This part holds the fixed axle of a band saw's lower wheel and lets it be swung about 0.7 degrees in any direction, to bring the wheel into line with the upper one.

Distances run from the front face of the housing's back wall. The boss passes through 36.2 mm holes in that 3 mm wall and in a brace tube whose rear face is 43 mm behind. The axle is 19.96 mm in diameter. Its 24 mm collar bears on the boss 45 mm in front, and its M16 thread begins 62 mm behind, for a nut that draws the collar home over a split washer 27.4 mm across. Adjustment must be reachable from behind the brace.

The blade runs 75 mm in front and pulls the wheel up with 1,764 N. Screw heads on the turning pulley leave a space 64 mm across round the boss's front end. Sawdust everywhere; make 1,500 a year.

The axle must pivot at one end and be steered at the other. It is turned from weldable S235 bar, 36 mm in diameter and 110 mm long.

At the front a land only 6 mm long is bored to 20.1 mm, and the axle rocks in it. Behind it a 22.5 mm bore gives the axle 1.27 mm all round, or 0.7 degrees. A long close bore would hold the axle at whatever angle the welding left.

Four M8 set screws, 55 mm behind the wall, push the axle's tail both ways in two directions. They stand 97 mm from the land, so they see only 1,764 N x 33 / 97 = 600 N. The land takes 2,364 N.

That force bends the boss most at the wall, 42 mm away: 99 N m on 3,880 mm³ is 26 MPa. The rear end passes the start of the axle's thread by 3 mm, so the nut does not run out of thread. The 22.5 mm bore is as wide as the nut's bearing face, and at full swing the split washer laps the rim by only 1.2 mm on one side. That seat is too poor as drawn: before the boss is made, a flat steel washer, 17 x 32 mm and 6 mm thick, must take the split washer's place, and the axle washer's designer is asked for it. With 0.5 mm of play on the thread it still laps the rim by 16 - 1.27 - 0.5 - 11.25 = 3.0 mm. Washer and nut take 6 + 14.8 = 20.8 mm of the 23 mm of thread behind the boss, which leaves no room for a split washer as well; medium-strength threadlocker keeps the nut from working loose.

The model, in FreeCAD:

```python
"""Axle boss. The lower axle pivots in the short land; four screws at the back bring its wheel into the upper one's plane.

z runs back from the boss's front end, which lies 45 in front of the wall. BOSS_FRONT, BOSS_BACK and AXLE_JACK_Y
count from the machine's origin, 17 behind the wall's front face."""

import FreeCAD as App
import Part
from FreeCAD import Vector

BOSS_D = 36
BOSS_FRONT = -62
BOSS_BACK = 48
AXLE_LAND = (20.1, 6)
AXLE_ROOM = 22.5
AXLE_JACK_Y = 38
AXLE_BOSS = (AXLE_LAND[0], BOSS_D, BOSS_BACK - BOSS_FRONT)


def disc(d, z0, z1):
    return Part.makeCylinder(d / 2, z1 - z0, Vector(0, 0, z0))


def make_boss(bore, d, high):
    """Turned bosses, bushes and collars."""
    boss = disc(d, 0, high)
    boss = boss.makeChamfer(0.4, [e for e in boss.Edges if isinstance(e.Curve, Part.Circle)])
    return boss.cut(disc(bore, 0, high))


p = make_boss(*AXLE_BOSS)
p = p.cut(disc(AXLE_ROOM, AXLE_LAND[1], AXLE_BOSS[2]))
for axis in (Vector(1, 0, 0), Vector(0, 1, 0)):
    start = Vector(0, 0, AXLE_JACK_Y - BOSS_FRONT) - axis * BOSS_D
    p = p.cut(Part.makeCylinder(8 / 2, 2 * BOSS_D, start, axis))

result = p.removeSplitter()
Part.show(result)
```
